- Carries the foot of a walking robot on its ankle servo, and comes off when the foot's bearing is serviced.
- Datum: the servo's level output axis.
- Faces to fit: a driven horn and a free idler, 38 mm apart, each with four M2 threads on a 16 mm circle. Only the horn has a centring boss, 7.9 mm across and 0.8 mm high.
- The corners of the servo's nose sweep a radius of 16.9 mm. Its tail reaches 35 mm from the axis and points straight away from the foot at mid-travel; the ankle turns 100° either way from there.
- The foot's post, 20 mm across, bears from below on a plane 21 mm under the axis. It has two M2.5 threads, 7.4 mm either side of centre, in line with the axis.
- Loads: 88 N pulling the foot down; 4.1 N m about the axis.
- Twelve a year, used dry.

The foot has to go on and off easily, yet stay centred on the horn. A U of 2.5 mm 5052-H32, laser cut and bent, holds both faces. On the horn's side an 8 mm slot runs from the eye to the cheek's tip, so the fork slides over the boss without being sprung. The other cheek keeps a closed eye, since the idler is flat.

The slot takes one screw place, so three countersunk M2 screws carry the torque: 4.1/(3 × 0.008) = 171 N each, about 83 MPa in shear. Four more hold the idler's cheek.

The web's inner face lies 18.5 mm from the axis, 1.6 mm clear of the sweeping servo. A raised screw head would nearly fill that gap, so the post's two holes are countersunk from inside.

The horn's cheek alone takes the torque, and twists the web to 4100/(22 × 2.5²/3) = 89 MPa in shear. The holes are drilled after bending, in a jig.

CAD program (FreeCAD, mm):

```python
"""Ankle fork."""

import math
import FreeCAD as App
import Part
from FreeCAD import Vector

M2, M25 = 2, 2.5
CLEAR = {M2: 2.4, M25: 2.9}
SINK = {M2: 4.48, M25: 5.6}  # ISO 10642 heads
SERVO_T = 34
HORN_PROUD = 2
HORN_PCD = 16
HORN_FACE = SERVO_T / 2 + HORN_PROUD
SHEET, BEND_R = 2.5, 2.5
FORK_W, FORK_INSIDE, FORK_EYE = 22, 2 * HORN_FACE, 8
SHORT_FORK = 21  # back of the web to the axis
POST_SCREW_R = 7.4


def polar(r, angle):
    return r * math.cos(math.radians(angle)), r * math.sin(math.radians(angle))


HORN_HOLES = [polar(HORN_PCD / 2, a) for a in (0, 90, 270, 180)]
POST_HOLES = [(0, -POST_SCREW_R), (0, POST_SCREW_R)]


def rounded_block(width, depth, height, z, radius):
    """A block standing on z, its two bottom edges along x rounded."""
    block = Part.makeBox(width, depth, height, Vector(-width / 2, -depth / 2, z))
    edges = [e for e in block.Edges
             if abs(e.CenterOfMass.z - z) < 1e-3 and abs(e.CenterOfMass.x) < 1e-3]
    return block.makeFillet(radius, edges)


def channel(width, inside, height):
    """A U of sheet: the back of its web on z = 0, its cheeks at +y and -y."""
    outer = rounded_block(width, inside + 2 * SHEET, height, 0, BEND_R + SHEET)
    inner = rounded_block(width, inside, height, SHEET, BEND_R)
    return outer.cut(inner)


def countersunk(size, length, point, direction):
    """The cutter for a screw hole with a 90 degree countersink at point."""
    r, sink_r = CLEAR[size] / 2, SINK[size] / 2
    hole = Part.makeCylinder(r, length, point, direction)
    return hole.fuse(Part.makeCone(sink_r, r, sink_r - r, point, direction))


def fork(reach):
    """A channel with round cheeks, drilled at z = reach. The cheek at -y takes the horn: its eye goes on the boss, and countersunk screws clock it."""
    r, y = FORK_W / 2, -FORK_INSIDE
    left, right = Vector(-r, y, reach), Vector(r, y, reach)
    sides = Part.makePolygon([left, Vector(-r, y, 0), Vector(r, y, 0), right])
    top = Part.Arc(right, Vector(0, y, reach + r), left).toShape()
    outline = Part.Face(Part.Wire(sides.Edges + [top]))
    cheeks = outline.extrude(Vector(0, 2 * FORK_INSIDE, 0))
    body = channel(FORK_W, FORK_INSIDE, reach + FORK_W / 2 + 1).common(cheeks)

    along_y = Vector(0, 1, 0)
    body = body.cut(Part.makeCylinder(FORK_EYE / 2, 2 * FORK_INSIDE, Vector(0, y, reach), along_y))
    for x, z in HORN_HOLES:
        face_point = Vector(x, -FORK_INSIDE / 2 - SHEET, reach + z)
        body = body.cut(countersunk(M2, 2 * FORK_INSIDE, face_point, along_y))
    return body.removeSplitter()


part = fork(SHORT_FORK)
# the cheek on the horn's side is slotted
part = part.cut(Part.makeBox(FORK_EYE, 4 * SHEET, FORK_W,
                             Vector(-FORK_EYE / 2, -FORK_INSIDE / 2 - 2 * SHEET, SHORT_FORK)))
for x, y in POST_HOLES:
    part = part.cut(countersunk(M25, 2 * SHEET, Vector(x, y, SHEET), Vector(0, 0, -1)))

result = part.removeSplitter()
Part.show(result)
```
